When a powered chair lifter tips forward, a roller ahead of its right drive wheel must catch it. This part holds the roller.

Positions are from the part's rear, inner, upper corner: x forward, y outward, z down.

- It hangs under a flat steel plate that ends at x = 52, on four M8 bolts at x 9 and 41, y 15 and 37.
- The roller is 50 mm across and turns on an M8 bolt along y at x = 146, z = 35.5. It runs on the inner side of y = 0.
- The roller takes 130 N when the lifter leans on it; allow 400 N for a shock on one side.
- A turning wheel hub begins at y = 54.
- The floor lies at z = 71.5, and the lifter can lean 5° toward it.
- Feet and hands come near it. One is needed per lifter, 12 a year.

A bolted face above and a roller axis at right angles to it suit an angle section: one flange under the plate, the other hanging down beside the roller. I take 50 x 50 x 4 mm angle in 6063-T6, sawn and drilled, then tumbled to take off the sharp edges. The upper flange ends at y = 50, 4 mm short of the turning hub.

The bending is greatest where the plate ends, 94 mm behind the roller. There 400 N gives 38 N m, which on the section's 2.6 cm³ alone would be about 15 MPa. But an angle loaded along one flange also bends sideways, and that raises the peak bending stress to about 19 MPa, at the lower edge of the hanging flange. The alloy yields at about 170 MPa, so the section is ample.

The front end is cut at 30°, so the part is 138 mm long at the top and 167 mm at the bottom. That leaves 10.8 mm from the roller hole's centre to the sloping edge. The lower edge stays 21.5 mm above the floor, so the roller lands first.

The roller's hole is 8.2 mm, close on its bolt. The four clamp holes are 9 mm.

The model, in build123d:

```python
"""Right outrigger."""

import math
from build123d import *

RIGHT, LEFT = -1, 1
SIDES = (RIGHT, LEFT)
DOWN = (0, 0, -1)
BOTTOM = (Align.CENTER, Align.CENTER, Align.MIN)
CLEAR = {3: 3.4, 4: 4.5, 5: 5.5, 6: 6.6, 8: 9}  # ISO 273 medium
RAIL, RAIL_T = 50, 4
OUTRIGGER_Y, OUTRIGGER_L, OUTRIGGER_NOSE = 62, 138, 30
ROLLER_D = 50
ROLLER_X, ROLLER_CLEAR = 390, 11  # the rollers land after 5 degrees, and just clear the foot of a 1:12 ramp
WHEEL_D = 175
WHEEL_X = 269
WHEEL_Z = WHEEL_D / 2
AXLE_FLAT = 6
CLAMP_W = 50
CLAMP_Y = 88
CLAMP_PATTERN = (32, 22)
CLAMP_PLATE_T = 10
CLAMP_UNDER = WHEEL_Z - AXLE_FLAT - CLAMP_PLATE_T


def seat(at, up):
    """The place of a part whose own z points along up."""
    return Plane(at, z_dir=up).location


def grid(pattern, x=0, y=0):
    return [(x + i * pattern[0] / 2, y + k * pattern[1] / 2) for i in (-1, 1) for k in (-1, 1)]


def outline(corners, plane=Plane.XY):
    """A face through corners (x, y) or (x, y, radius)."""
    face = Face(Wire.make_polygon([c[:2] for c in corners]))
    for c in corners:
        if len(c) == 3:
            face = face.fillet_2d(c[2], [face.vertices().sort_by_distance((*c[:2], 0))[0]])
    return plane * (face if face.normal_at().Z > 0 else -face)


def brick(x0, x1, y0, y1, z0, z1, mode=Mode.ADD):
    with Locations((x0, y0, z0)):
        Box(x1 - x0, y1 - y0, z1 - z0, align=Align.MIN, mode=mode)


def hole(at, along, d, depth, **more):
    return dict(at=tuple(at), along=tuple(along), d=d, depth=depth, **more)


def drill(holes):
    for h in holes:
        with Locations(seat(h["at"], h["along"])):
            Cylinder(h.get("ream", h["d"]) / 2, h["depth"], align=BOTTOM, mode=Mode.SUBTRACT)
            if "tap" in h:
                Cylinder(h["tap"] / 2, h["tap_depth"], align=BOTTOM, mode=Mode.SUBTRACT)
            if "point" in h:
                with Locations((0, 0, h["depth"])):
                    Cone(h["d"] / 2, 0, h["d"] / 2 / math.tan(math.radians(h["point"] / 2)), align=BOTTOM, mode=Mode.SUBTRACT)
            if "countersink" in h:
                Cone(h["countersink"] / 2, 0, h["countersink"] / 2, align=BOTTOM, mode=Mode.SUBTRACT)


OUTRIGGER_PLANE = Plane((WHEEL_X - CLAMP_W / 2, -OUTRIGGER_Y, CLAMP_UNDER), (1, 0, 0), DOWN)
ROLLER = {s: seat((ROLLER_X, s * OUTRIGGER_Y, ROLLER_CLEAR + ROLLER_D / 2), (0, -s, 0)) for s in SIDES}
CLAMP_BOLTS = [p for s in SIDES for p in grid(CLAMP_PATTERN, WHEEL_X, s * CLAMP_Y)]


def member_hole(plane, at, along, d, wall, **more):
    """A hole through one flange of a right-hand member, given at its place in the product."""
    start = plane.to_local_coords(Vector(at))
    return hole(start, plane.to_local_coords(Vector(at) + Vector(along)) - start, d, wall + 2, **more)


OUTRIGGER_HOLES = [member_hole(OUTRIGGER_PLANE, (x, y, CLAMP_UNDER), DOWN, CLEAR[8], RAIL_T) for x, y in CLAMP_BOLTS if y < 0] + [
    member_hole(OUTRIGGER_PLANE, ROLLER[RIGHT].position, (0, -1, 0), 8.2, RAIL_T)]
size = RAIL
wall = RAIL_T
length = OUTRIGGER_L
holes = OUTRIGGER_HOLES
side = RIGHT
mitre = 0
nose = OUTRIGGER_NOSE

over, tip = (size * math.tan(math.radians(angle)) for angle in (mitre, nose))
with BuildPart() as member:
    if nose:
        extrude(outline([(0, 0), (length, 0), (length + tip, size), (0, size)], Plane.XZ), -size)
    else:
        extrude(outline([(0, 0), (length, 0), (length + over, size), (over, size)]), size)
    brick(0, length + over + tip, wall, size, wall, size, Mode.SUBTRACT)
    drill(holes)
    if side == LEFT:
        mirror(about=Plane.YZ, mode=Mode.REPLACE)

result = member.part
```
